- Two of these run along the 3 mm stainless wall of an SF6 tank, one 62 mm above and one 62 mm below a row of cable bushings. They take the screws that clamp the bushings.
- Yearly need: 240, for 120 tanks.
- Seven bays, 325 mm wide; the first is centred 162.5 mm from the tank's left end. In each, M8 screws stand 85 mm to either side of the centre. They reach 8 mm past the clamp plate.
- Each bushing flange is 92 mm high and 12 mm thick. Its gasket stands 1 mm out of its groove until the flange meets the wall.
- Squeezing the gasket takes 5.5 kN a bay. Gas at 0.065 N/mm² pushes outward on a sealed area of 21,000 mm². Four screws share this.
- The tank's end seams, 10 mm from either end, must stay free.
- No hole may go into the tank's wall.

Four screws a bay hold 5,500 + 0.065 x 21,000 = 6,900 N, or 1.7 kN each. They need real threads, and the 3 mm gas-tight wall can't give them. A 304 flat bar is therefore sawn, tapped with 14 holes and then welded on.

The thickness of 12 mm equals that of the bushing's flange. The clamp plate first meets the flange, which stands 1 mm off on its gasket. It comes to rest on the rails just as the flange reaches the wall. With thinner rails the screws would go on bending the plate over the flange; with thicker ones the flange would never seat. The screws use 8 mm of the thread, and their tips stay 4 mm from the tank.

The width of 25 mm leaves 3.5 mm between rail and flange, and 8.5 mm of metal beside each hole. Above 32 mm the rail would run into the flange. Its ends stop 4 mm short of the tank's end seams, which can then be welded in one run.

The model, in FreeCAD:

```python
"""Bushing rail."""

import FreeCAD as App
import Part
from FreeCAD import Vector

BAY = 325
BAYS = 7
WIDTH = BAY * BAYS
MID = BAY / 2
BAY_X = [k * BAY for k in range(BAYS)]
TANK_PLATE = 10
RAIL_T = 12
RAIL_W = 25
RAIL_X = (TANK_PLATE + 4, WIDTH - TANK_PLATE - 4)
BUSHING_Z = 585
CLAMP_RISE = 62
CLAMP_SPAN = 170
CLAMP_SCREWS = [(MID + s * CLAMP_SPAN / 2, BUSHING_Z + t * CLAMP_RISE) for s in (-1, 1) for t in (-1, 1)]


def make_bushing_rail():
    rail = Part.makeBox(RAIL_X[1] - RAIL_X[0], RAIL_T, RAIL_W, Vector(RAIL_X[0], -RAIL_T, -RAIL_W / 2))
    holes = [
        Part.makeCylinder(8 / 2, RAIL_T, Vector(x + u, -RAIL_T, 0), Vector(0, 1, 0))
        for x in BAY_X
        for u, _ in CLAMP_SCREWS[::2]
    ]
    return rail.cut(Part.makeCompound(holes))


result = make_bushing_rail()
Part.show(result)
```
